One of two upright sides of a model paramotor frame, also its skid. One part serves both sides, turned over. Millimetres: x forward from the mast's rear edge, z up from the ground.

- Cross plates, 2 thick, with an M3 screw in the middle of each pair of tabs. Level, tab pairs 18 long: z 12 at x 30.5 and 98.5; z 75.5 at x 44 and 73. Upright, pair 30 long: x 19.5, z 118.5.
- Servo 12.8 x 29, upright, centred at (6, 78), fitted from outside; M3 screws 37 apart.
- M4 riser bolt at z 142, x 50, 60 or 70: 16 N upward, 24.5 out from mid-plate.
- Guard tube, 5 thick, crossing at 13 degrees: once at (-13.5, 229.5), twice side by side at (-13.5, 6.5).
- Camera 21 deep, 41 high, standing at x 59, z 83, or laid flat there, 41 along x; rubber band 4.5 wide.
- Battery leads pass through near x 32 and 80, z 50.
- Propeller behind x -29.
- Grass landings; smallest cutter 1.6; cheap sheet; 800 a year.

Everything this plate holds lies in one plane or passes through it, square or nearly so, which makes it a flat part: 2 mm phenolic laminate, drilled and routed in one set-up.

The riser sets the strength. 16 N at 24.5 mm gives about 390 N mm. The narrowest section below it runs from the servo notch to the front edge, across the tall window, and has about 28 mm of material, so the stress stays at 21 MPa against about 100.

The servo notch is open to the rear edge. The camera stands on a step at z 83, and T-hooks cut into the windows hold its band. The large lower window saves mass and lets the battery leads out.

A 5 mm tube crossing 2 mm of plate at 13 degrees needs 5.6 mm, so the top hole is 5.7 mm. The tail slot is 11.7 mm long for two passes. Tab slots have 0.3 mm of play and relieved corners, because a 1.6 mm cutter can't leave them square. The front foot is rounded to 13 mm so that it slides over grass.

CAD program (CadQuery, mm):

```python
"""Side plate, drawn lying flat: x is the brief's x, y is its height z, and z is the thickness."""

import math
import cadquery as cq

SHEET = 2
GAP = 50
INNER = GAP / 2
RELIEF = 0.8  # the router's least inside radius
PLAY = 0.3  # of a tab in its slot
M3_CLEAR, M4_CLEAR = 3.2, 4.2
NOSE_X, FOOT_R = 137.5, 13
SHELF_X, SHELF_Z, SHELF_R = 100, 83, 7
POST_X = 59
RISER_X, RISER_Z, RISER_PITCH, RISER_PLACES, LOBE_R = 70, 142, 10, 3, 9
MAST_W, MAST_ROOT_R, MAST_BEND_R, MAST_NECK_R = 17, 22, 19, 5
HEAD_X, HEAD_Z, HEAD_R = -21, 228.5, 6.5
TAIL_X, TAIL_H, TAIL_ROOT_R = -24.5, 14.5, 14
BAY_WINDOW = [(28, 22.5, 8), (114.5, 22.5, 5), (97.5, 60, 6), (28, 60, 4)]
TALL_WINDOW_X, TALL_WINDOW_Z, TALL_WINDOW_W, TALL_WINDOW_H, TALL_WINDOW_R = 38, 110, 19, 48, 8
HOOK_W, HOOK_H, HOOK_NECK_W, HOOK_NECK_L = 11, 4, 5, 2.6
BAY_HOOK_X, POST_HOOK_Z = 81, 104
SLIT_HOOK_AT, SLIT_HOOK_TILT, SLIT = (11.5, 39), 38, 1.7
TAB_W, MOTOR_TAB_W = 18, 30
LOWER_Z, LOWER_SCREWS = 12, (30.5, 98.5)
MIDDLE_Z = 75.5
MIDDLE_SCREWS = (44, 73)
MOTOR_PLATE_X = 19.5
MOTOR_Z = 118.5
HOOP_R = 114.5
HOOP_X = -13.5
HOOP_Z = 118
HOOP_HOLE, HOOP_SLOT = 5.7, 6  # the tube crosses each plate at 13 degrees
HOOP_HOLE_RISE = math.sqrt(HOOP_R**2 - (INNER + SHEET / 2) ** 2)
SERVO_X, SERVO_Z, SEAT_W, SEAT_L = 6, 78, 13.4, 29.4
SERVO_SCREWS = 37


def rounded(corners):
    """A sheet through corners (x, y, radius)."""
    arcs = []
    for before, (x, y, r), after in zip([corners[-1], *corners], corners, [*corners[1:], corners[0]]):
        at = cq.Vector(x, y)
        back, on = (cq.Vector(*before[:2]) - at).normalized(), (cq.Vector(*after[:2]) - at).normalized()
        half = back.getAngle(on) / 2
        middle = at + (back + on).normalized() * (r / math.sin(half) - r)
        arcs.append((at + back * (r / math.tan(half)), middle, at + on * (r / math.tan(half))))
    end = arcs[-1][2]
    path = cq.Workplane("XY").moveTo(end.x, end.y)
    for a, middle, b in arcs:
        if (a - end).Length > 1e-6:
            path = path.lineTo(a.x, a.y)
        if (b - a).Length > 1e-6:
            path = path.threePointArc((middle.x, middle.y), (b.x, b.y))
        end = b
    return path.close().extrude(SHEET)


def hook(neck):
    """A T-hook for the camera's elastic, hanging from an edge along x."""
    half = [(HOOK_NECK_W / 2 + 1, 1, 0), (HOOK_NECK_W / 2 + 1, 0, 0), (HOOK_NECK_W / 2, 0, RELIEF), (HOOK_NECK_W / 2, -neck, RELIEF),
            (HOOK_W / 2, -neck, HOOK_H / 2), (HOOK_W / 2, -neck - HOOK_H, HOOK_H / 2)]
    return rounded(half + [(-x, y, r) for x, y, r in reversed(half)])


def tab_slot(tab):
    """The slot for a pair of tabs, with the screw between them and a relief at each corner."""
    x, y = (tab + PLAY) / 2, (SHEET + PLAY) / 2
    return (
        cq.Workplane("XY")
        .moveTo(x, -y)
        .lineTo(x, y)
        .threePointArc((x - RELIEF, y + RELIEF), (x - 2 * RELIEF, y))
        .lineTo(-x + 2 * RELIEF, y)
        .threePointArc((-x + RELIEF, y + RELIEF), (-x, y))
        .lineTo(-x, -y)
        .threePointArc((-x + RELIEF, -y - RELIEF), (-x + 2 * RELIEF, -y))
        .lineTo(x - 2 * RELIEF, -y)
        .threePointArc((x - RELIEF, -y - RELIEF), (x, -y))
        .close()
        .extrude(SHEET)
        .union(cq.Workplane("XY").circle(M3_CLEAR / 2).extrude(SHEET))
    )


def place(part, x, y, turn=0):
    """The part turned about z, then moved to (x, y)."""
    return part.rotate((0, 0, 0), (0, 0, 1), turn).translate((x, y, 0))


seat_x, seat_low, seat_high = SERVO_X + SEAT_W / 2, SERVO_Z - SEAT_L / 2, SERVO_Z + SEAT_L / 2
lobe_low, lobe_high = RISER_Z - LOBE_R, RISER_Z + LOBE_R
outline = rounded([
    (TAIL_X, 0, TAIL_H / 2), (NOSE_X, 0, FOOT_R), (SHELF_X, SHELF_Z, SHELF_R), (POST_X, SHELF_Z, RELIEF),
    (POST_X, lobe_low, RELIEF), (RISER_X + LOBE_R, lobe_low, LOBE_R), (RISER_X + LOBE_R, lobe_high, LOBE_R),
    (MAST_W, lobe_high, MAST_ROOT_R), (MAST_W, HEAD_Z + HEAD_R, MAST_BEND_R), (HEAD_X, HEAD_Z + HEAD_R, HEAD_R),
    (HEAD_X, HEAD_Z - HEAD_R, HEAD_R), (0, HEAD_Z - HEAD_R, MAST_NECK_R),
    (0, seat_high, RELIEF), (seat_x, seat_high, RELIEF), (seat_x, seat_low, RELIEF), (0, seat_low, RELIEF),
    (0, TAIL_H, TAIL_ROOT_R), (TAIL_X, TAIL_H, TAIL_H / 2)])
bay_window, long_hook, short_hook = rounded(BAY_WINDOW), hook(HOOK_NECK_L), hook(SLIT)
slot, motor_slot = tab_slot(TAB_W), tab_slot(MOTOR_TAB_W)

# windows
tall_window = (
    cq.Workplane("XY")
    .box(TALL_WINDOW_W, TALL_WINDOW_H, SHEET, centered=(True, True, False))
    .edges("|Z")
    .fillet(TALL_WINDOW_R)
)
slit = (
    cq.Workplane("XY")
    .box(HOOK_W + 2 * SLIT, HOOK_H + 2 * SLIT, SHEET, centered=(True, True, False))
    .edges("|Z")
    .fillet(HOOK_H / 2 + SLIT - 0.2)
    .translate((0, -HOOK_H / 2 - SLIT, 0))
)
plate = (
    outline.cut(bay_window)
    .cut(place(tall_window, TALL_WINDOW_X, TALL_WINDOW_Z))
    .cut(place(slit, *SLIT_HOOK_AT, SLIT_HOOK_TILT))
)

# hooks for the elastic, with the camera upright or flat
plate = (
    plate.union(place(short_hook, *SLIT_HOOK_AT, SLIT_HOOK_TILT))
    .union(place(long_hook, BAY_HOOK_X, BAY_WINDOW[-1][1]))
    .union(place(long_hook, TALL_WINDOW_X + TALL_WINDOW_W / 2, POST_HOOK_Z, -90))
)

# slots for the cross plates
for x, z in [*[(x, LOWER_Z) for x in LOWER_SCREWS], *[(x, MIDDLE_Z) for x in MIDDLE_SCREWS]]:
    plate = plate.cut(place(slot, x, z))
plate = plate.cut(place(motor_slot, MOTOR_PLATE_X, MOTOR_Z, 90))

plate = (
    plate
    # both ends of the hoop pass the tail side by side
    .pushPoints([(HOOP_X, HOOP_Z - HOOP_HOLE_RISE)])
    .slot2D(HOOP_SLOT + HOOP_HOLE, HOOP_HOLE)
    .cutBlind(SHEET)
    .pushPoints([(HOOP_X, HOOP_Z + HOOP_HOLE_RISE)])
    .circle(HOOP_HOLE / 2)
    .cutBlind(SHEET)
    .pushPoints([(SERVO_X, SERVO_Z - SERVO_SCREWS / 2), (SERVO_X, SERVO_Z + SERVO_SCREWS / 2)])
    .circle(M3_CLEAR / 2)
    .cutBlind(SHEET)
    .pushPoints([(RISER_X - k * RISER_PITCH, RISER_Z) for k in range(RISER_PLACES)])
    .circle(M4_CLEAR / 2)
    .cutBlind(SHEET)
)

result = plate
```
